The yoke is the first moving piece of a robot leg: it turns with one servo and carries the next. Datum: the upright swing axis at the first servo's mid-height; x outward, z up.

- The swing servo's driven horn faces down at z −15.1, with M2 threads on a 12 mm circle. Its idler horn faces up at z +15.1, and a separate plate lying at that height ties it to the yoke, and passes on 27 N along x.
- The lift servo's axis runs along y at x 21.2, z −28.9. Its case is 25 mm along that axis and 19.6 mm high; the tail begins 10.5 mm and ends 26 mm inboard and is 21 mm thick, with M2 threads 19 mm inboard on both sides. Two ribs on each side of it, 2.4 mm wide, 5.8 mm above and below the axis, make it 24.8 mm thick from 16 to 25 mm inboard. It must go in from outside.
- A link with bearings, 8 mm wide, pivots on an M3 screw at x 18.5, z −1, and pushes with up to 25 N.
- The lift arms pass outside, 30.2 mm apart. The crossbar that joins them swings from 40° below level to 55° above, and stays between 14.1 and 23.2 mm from the lift axis and outside x 21.7.
- A 35 mm flange ends 14.5 mm behind the axis; clear it at ±35° of swing.

Twelve a year.

Both horns of the swing servo have to carry the leg, so the yoke reaches from the lower one up to the plate on the upper one. A box 27.6 mm wide encloses the lift servo and passes between the lift arms. Two posts, 5.4 mm square, rise from its roof past the servo to the plate.

The link pivots between the posts, in bosses reamed for steel spacers. The plate's 27 N, shared by two posts 30 mm above the roof, bends each with 16 MPa.

Three M2 screws reach the driven horn through the floor of the box. Their heads lie 0.4 mm above the pocket's roof, so the lift servo slides in beneath them. One screw on each side then holds that servo.

The yoke is filament-printed in ABS, solid and on its back, so that the layers run along the posts instead of across them.

The part in build123d (millimetres):

```python
"""Yoke."""

import math
from build123d import *

M2_CLEAR, M2_CLOSE, M2_PILOT, M2_HEAD = 2.4, 2.2, 1.6, 4.5
PLAY = 0.15  # a side, where one piece is pushed into another
LEAD_IN = 0.3
SERVO_W, SERVO_TAIL, SERVO_H = 19.6, 26, 25
SERVO_STEP, SERVO_TAIL_H = 10.5, 21
RIB_Y, RIB_W, RIB_FROM, RIB_TO = 5.8, 2.4, 16, 25
SERVO_SCREW_X = 19
HORN_T = 2.4
HORN_PCD = 12
HORN_FACE = SERVO_H / 2 + 0.2 + HORN_T  # the idler horn floats on its pin, and takes up the tolerance of a printed span
POST_X, POST_Y, POST_W, POST_BOSS_D, POST_BLEND = 18.5, 8.3, 5.4, 8, 2
UPPER_Z = -1
LINK_GAP = 28
SPLAY = 5.5
LOWER_X = POST_X + LINK_GAP * math.sin(math.radians(SPLAY))
LOWER_Z = UPPER_Z - LINK_GAP * math.cos(math.radians(SPLAY))
YOKE_W, YOKE_BACK, YOKE_BOTTOM, YOKE_ROOF_W, YOKE_ROOF_END = 27.6, -7, -41.5, 23, 23.5
YOKE_SIDE_END, YOKE_NOTCH_R = 19, 10.2
HORN_SEAT = 1.8  # wall under a horn screw's head, which lies 0.4 above the roof of the lift servo's pocket
SIDE_SEAT = 2.8  # from the lift servo's tail to a side screw's head: a wall of 2.7 and a gap of 0.1
YOKE_SCREWS = ((0, HORN_PCD / 2), (0, -HORN_PCD / 2), (HORN_PCD / 2, 0))
POST_SPAN = 2 * POST_Y + POST_W
SPACER_SEAT = 4.45
BOTH = (1, -1)


def along(origin, way, x_dir=None):
    """The place at origin whose z points that way."""
    return Plane(origin, x_dir=x_dir, z_dir=way).location


def block(x, y, z):
    """A box between limits; a single number is a width about the middle."""
    x, y, z = (sorted(v) if isinstance(v, tuple) else (-v / 2, v / 2) for v in (x, y, z))
    return Solid.make_box(x[1] - x[0], y[1] - y[0], z[1] - z[0], Plane((x[0], y[0], z[0])))


def round_bar(d, start, way, length):
    """A cylinder from start, for pegs and holes."""
    return Solid.make_cylinder(d / 2, length, Plane(start, z_dir=way))


def bore(d, start, way, length):
    """A through hole with a lead-in at each end."""
    r = d / 2
    section = [(0, 0), (r + LEAD_IN, 0), (r, LEAD_IN), (r, length - LEAD_IN), (r + LEAD_IN, length), (0, length)]
    return along(start, way) * Solid.revolve(Face(Wire.make_polygon([(x, 0, z) for x, z in section])), 360, Axis.Z)


tail, step = LOWER_X - SERVO_TAIL, LOWER_X - SERVO_STEP - PLAY
roof = LOWER_Z + SERVO_W / 2 + PLAY
with BuildPart() as yoke:
    add(block((YOKE_BACK, YOKE_SIDE_END), YOKE_W, (YOKE_BOTTOM, -HORN_FACE)))  # box round the lift servo
    fillet(yoke.edges().filter_by(Axis.X).group_by(Axis.Z)[-1], 3)
    fillet(yoke.faces().sort_by(Axis.X)[0].edges(), 1.2)
    with BuildPart() as top:
        add(block((step - 1, YOKE_ROOF_END), YOKE_ROOF_W, (roof, -HORN_FACE)))
        fillet(top.edges().filter_by(Axis.Y).group_by(Axis.X)[-1].sort_by(Axis.Z)[-1], 2.2)
    with BuildSketch():
        with Locations(*[(POST_X, side * POST_Y) for side in BOTH]):
            RectangleRounded(POST_W, POST_W, 0.6)
    extrude(amount=HORN_FACE, both=True)
    with BuildSketch(Plane.XZ):  # blends from the posts' backs into the roof
        back = POST_X - POST_W / 2
        with Locations((back - POST_BLEND, POST_BLEND - HORN_FACE)):
            Rectangle(POST_BLEND + 1, POST_BLEND, align=(Align.MIN, Align.MAX))
            Circle(POST_BLEND, mode=Mode.SUBTRACT)
    blend = extrude(amount=POST_W / 2 - 0.6, both=True, mode=Mode.PRIVATE)
    with Locations(*[(0, side * POST_Y, 0) for side in BOTH]):
        add(blend)
    add([round_bar(POST_BOSS_D, (POST_X, side * (POST_Y - POST_W / 2), UPPER_Z), (0, side, 0), POST_W) for side in BOTH])
    add(bore(SPACER_SEAT, (POST_X, -POST_SPAN / 2, UPPER_Z), (0, 1, 0), POST_SPAN), mode=Mode.SUBTRACT)
    with Locations(*[(POST_X, side * POST_Y, HORN_FACE) for side in BOTH]):
        Hole(M2_PILOT / 2, 7)
    add(block((tail, step), SERVO_TAIL_H + 0.2, (LOWER_Z - SERVO_W / 2 - PLAY, roof)), mode=Mode.SUBTRACT)
    add(block((step, YOKE_ROOF_END), SERVO_H + 2 * PLAY, (LOWER_Z - SERVO_W / 2 - PLAY, roof)), mode=Mode.SUBTRACT)
    add(block((step + 2, YOKE_ROOF_END), YOKE_W, (YOKE_BOTTOM, LOWER_Z)), mode=Mode.SUBTRACT)
    add(round_bar(2 * YOKE_NOTCH_R, (LOWER_X, -YOKE_W / 2, LOWER_Z), (0, 1, 0), YOKE_W), mode=Mode.SUBTRACT)
    for level in BOTH:  # windows for the servo's ribs, and the grooves that lead to them
        rib = (LOWER_Z + level * (RIB_Y - RIB_W / 2 - PLAY), LOWER_Z + level * (RIB_Y + RIB_W / 2 + PLAY))
        add(block((LOWER_X - RIB_TO - PLAY, LOWER_X - RIB_FROM + PLAY), YOKE_W, rib), mode=Mode.SUBTRACT)
        add(block((LOWER_X - RIB_FROM, step), SERVO_H + 0.2, rib), mode=Mode.SUBTRACT)
    with Locations(*[along((LOWER_X - SERVO_SCREW_X, end * YOKE_W / 2, LOWER_Z), (0, end, 0)) for end in BOTH]):
        CounterBoreHole(M2_CLEAR / 2, M2_HEAD / 2, (YOKE_W - SERVO_TAIL_H) / 2 - SIDE_SEAT, YOKE_W / 2)
    with Locations(*[along((x, y, YOKE_BOTTOM), (0, 0, -1)) for x, y in YOKE_SCREWS]):  # horn screws, reached through the floor
        CounterBoreHole(M2_CLOSE / 2, M2_HEAD / 2, -YOKE_BOTTOM - HORN_FACE - HORN_SEAT, -YOKE_BOTTOM)

result = yoke.part
```
